This is the fastest part of a sparking clockwork toy: it carries the abrasive that a flint rubs on, and it drives the speed governor. It turns at 3,250 rpm.

Along the axis, in mm from the middle of the abrasive:
- Abrasive: an emery sleeve, 9 bore, 10 outside, 3 wide. The flint presses on it with 0.08 N.
- Drive: a 36-tooth plastic wheel, module 0.5, shift −0.4, from 2.3 to 3.3; 11.45 between axes. Your part turns 3.6 times as fast.
- Shaft: 1.5 diameter, knurled, with a collar of 2.3 diameter from −1.5 to −2.3.
- Governor: two brass weights, 1.52 thick with 1.5 holes, swing on your part 3.3 from the axis, opposite each other. They lie from −2.75 to −4.27 and pull outward with 0.22 N each. A fixed boss of 4.4 diameter ends at −4.42 and keeps them on.

It runs dry. One per toy, 30,000 toys a year.

Rim, pinion and both governor pivots have to run true at 3,250 rpm, so they are one zinc die casting. It parts at the wheel's face.

The rim is 8.94 across and 3 wide, which leaves a thin film of glue under the emery sleeve. The ratio of 3.6 asks for a 10-tooth pinion. It has module 0.5 and a shift of +0.4, and runs from 1.5 to 3.8, past both faces of its driver.

On the other side stand two pins of 1.4, opposite each other, so the wheel stays balanced. Each rises from a boss 2.2 across and 1.1 high. The bosses hold the weights clear of the shaft's collar, which stands 0.8 high between them. The pins end at −4.87, beyond the weights and beside the fixed boss: their inner sides are 2.6 from the axis, and the boss reaches only 2.2. With 0.22 N on each, they are hardly loaded.

The bore is 1.46, pressed on the knurl up to the collar.

The part in CadQuery (millimetres):

```python
"""Spark wheel. Wheel, pinion and the flyweights' pins in one casting; the grit band is glued on the rim."""

import math
import cadquery as cq

PRESS = 0.04  # interference of press fits
LEAD_IN = 0.3
SHAFT_D = 1.5
SHAFT_COLLAR = (2.3, 0.8)  # diameter, height; this wheel is pressed up to it. The driver's shaft has the same collar, from 1.5 to 2.3, so the driver begins at THIRD_X
FINE_MODULE = 0.5
SHIFT = 0.4
ADDENDUM = 0.9
BACKLASH = 0.1
PINION_TEETH = 10
WHEEL_T = 1
GRIT_D, GRIT_T, GRIT_W = 10, 0.5, 3
FLY_PIVOT_R = 3.3
FLY_PIN_D = 1.4
FLY_BOSS = (2.2, 1.1)
FLY_T = 1.52
FLY_PLAY = 0.15


def polar(centre, distance, degrees):
    return (centre[0] + distance * math.cos(math.radians(degrees)), centre[1] + distance * math.sin(math.radians(degrees)))


THIRD_X = GRIT_W / 2 + SHAFT_COLLAR[1]


def turned(profile):
    """A solid of revolution about z from (radius, z) corners."""
    return cq.Workplane("XZ").polyline(profile).close().revolve(360, (0, 0, 0), (0, 1, 0))


def teeth(module, count, shift, width):
    """Involute spur teeth of 20 degrees; one tooth points along x."""
    pitch, pressure = module * count / 2, math.radians(20)
    base, tip, root = pitch * math.cos(pressure), pitch + module * (ADDENDUM + shift), pitch - module * (1.25 - shift)
    involute = lambda a: math.tan(a) - a
    at_pitch = (module * (math.pi / 2 + 2 * shift * math.tan(pressure)) - BACKLASH * (0.7 if shift < 0 else 0.3)) / (2 * pitch)
    half = lambda r: math.degrees(at_pitch + involute(pressure) - involute(math.acos(min(base / r, 1))))
    middle, step, o = 0.55 * base + 0.45 * tip, 360 / count, (0, 0)
    outline = cq.Workplane("XY").moveTo(*polar(o, root, -half(root)))
    for k in range(count):
        a = k * step
        outline = (
            outline.lineTo(*polar(o, base, a - half(base)))
            .threePointArc(polar(o, middle, a - half(middle)), polar(o, tip, a - half(tip)))
            .threePointArc(polar(o, tip, a), polar(o, tip, a + half(tip)))
            .threePointArc(polar(o, middle, a + half(middle)), polar(o, base, a + half(base)))
            .lineTo(*polar(o, root, a + half(root)))
            .threePointArc(polar(o, root, a + step / 2), polar(o, root, a + step - half(root)))
        )
    return outline.close().extrude(width)


def press_bore(d, start, end):
    """The bore that is pressed on a shaft of d, with a lead-in where the shaft enters."""
    r = (d - PRESS) / 2
    return turned([(0, start), (r + LEAD_IN / 2, start), (r, start + math.copysign(LEAD_IN, end - start)), (r, end), (0, end)])


FLY_X = -GRIT_W / 2 - FLY_BOSS[1] - FLY_PLAY - FLY_T

rim, half, top = GRIT_D / 2 - GRIT_T - 0.03, GRIT_W / 2, THIRD_X + WHEEL_T + 0.5
boss, pin, seat, end = FLY_BOSS[0] / 2, FLY_PIN_D / 2, -half - FLY_BOSS[1], FLY_X - 2 * LEAD_IN

pinion = teeth(FINE_MODULE, PINION_TEETH, SHIFT, top - half).translate((0, 0, half))
fly_pin = turned([(0, end), (pin - 0.2, end), (pin, end + LEAD_IN), (pin, seat), (boss, seat), (boss, -half), (0, -half)])

wheel = (
    cq.Workplane("XY")
    .circle(rim)
    .extrude(half, both=True)
    .union(pinion)
    .union(fly_pin.translate((FLY_PIVOT_R, 0, 0)))
    .union(fly_pin.translate((-FLY_PIVOT_R, 0, 0)))
    .cut(press_bore(SHAFT_D, -half, top))
)

result = wheel
```
